- Each load wheel of a forklift turns in a pocket beside the frame. This part covers the rear half of the wheel, above and behind, and carries the plate that holds the axle's outer end.
- Datum: the wheel's axis, and the outer face of the frame's leg plate.
- Wheel: 230 mm diameter, 96 mm wide.
- Outer axle plate: its inner face is 105 mm from the leg plate.
- A side beam, 20 mm thick, ends 132 mm behind the axis. It reaches from 25 mm below the axis to 107 mm above, and must be joined there.
- Free height: 200 mm above the axis, where hydraulic fittings begin.
- Load: the axle pushes the outer plate up with 12 kN, in line with the axis.
- Wet dirt from the tread; painted surroundings.
- 400 a year.

The hood is a guard and a bracket at once. I bend one strip of S235, 105 mm wide, into an L that joins leg plate, beam and outer plate.

Its roof leaves 8 mm above the wheel and its back wall 5 mm behind it. The back wall's outer face lies 132 mm behind the axis, where the beam ends.

Twisting sets the thickness. The 12 kN acts about 126 mm ahead of the back wall, a torque of 1.5 kN m. Taken alone as an open section with 270 mm of developed length, 12 mm plate sees about 117 MPa in shear. At 10 mm it would be about 168 MPa, above the 136 MPa at which S235 yields in shear.

The inner bend radius is 24 mm, twice the thickness, so that the plate bends without cracking. The same piece fits both sides of the truck.

The part in build123d (millimetres):

```python
"""Wheel hood, as it stands on the right side. The origin is on the floor, 115 mm below the wheel's axis, at the leg plate's outer face; x points forward, y up and z outward."""

import math
from build123d import *

FLOOR_Z = 70
FLOOR_T = 20
DECK_Z = FLOOR_Z + FLOOR_T
LEG_X = 380
LEG_T = 35
LEG_OUT = LEG_X + LEG_T
GUARD_X = 520
HOOD_T = 12
HOOD_BACK = -132
HOOD_TOP = 250


def sin(a):
    return math.sin(math.radians(a))


def cos(a):
    return math.cos(math.radians(a))


def tan(a):
    return sin(a) / cos(a)


def bend_at(before, corner, after, radius):
    """Start, middle and end of the arc that rounds a corner."""
    a, b = (before - corner).normalized(), (after - corner).normalized()
    half = a.get_angle(b) / 2
    return corner + a * (radius / tan(half)), corner + (a + b).normalized() * (radius / sin(half) - radius), corner + b * (radius / tan(half))


def rounded(points, radii, closed):
    """Lines through the points, with an arc at each that has a radius."""
    stops = [bend_at(points[k - 1], p, points[(k + 1) % len(points)], r) if r else (p,) for k, (p, r) in enumerate(zip(points, radii))]
    edges = []
    for here, there in zip(stops, stops[1:] + [stops[0] if closed else None]):
        if len(here) == 3:
            edges.append(Edge.make_three_point_arc(*here))
        if there and (there[0] - here[-1]).length > 1e-6:
            edges.append(Edge.make_line(here[-1], there[0]))
    return Wire(edges)


def outline(corners, mode=Mode.ADD):
    """Sketches a polygon of (x, y) or (x, y, corner radius)."""
    add(Face(rounded([Vector(*c[:2]) for c in corners], [c[2] if len(c) > 2 else 0 for c in corners], True)), mode=mode)


def shifted(corners, by):
    """The path that runs beside another, to its left."""
    points = [Vector(*c[:2]) for c in corners]
    ways = [(b - a).normalized() for a, b in zip(points, points[1:])]
    out = []
    for corner, point, a, b in zip(corners, points, ways[:1] + ways, ways + ways[-1:]):
        moved = point + Vector(-a.Y - b.Y, a.X + b.X) * (by / (1 + a.dot(b)))
        out.append((moved.X, moved.Y, corner[2] - by * math.copysign(1, a.cross(b).Z) if len(corner) > 2 and corner[2] else 0))
    return out


def strip(corners, thickness):
    """Sketches the section of a bent strip that lies left of the path."""
    outline([*corners, *reversed(shifted(corners, thickness))])


with BuildPart() as part:
    with BuildSketch():
        strip([(0, HOOD_TOP), (HOOD_BACK, HOOD_TOP, 36), (HOOD_BACK, DECK_Z - 3)], HOOD_T)
    extrude(amount=GUARD_X - LEG_OUT)

result = part.part
```
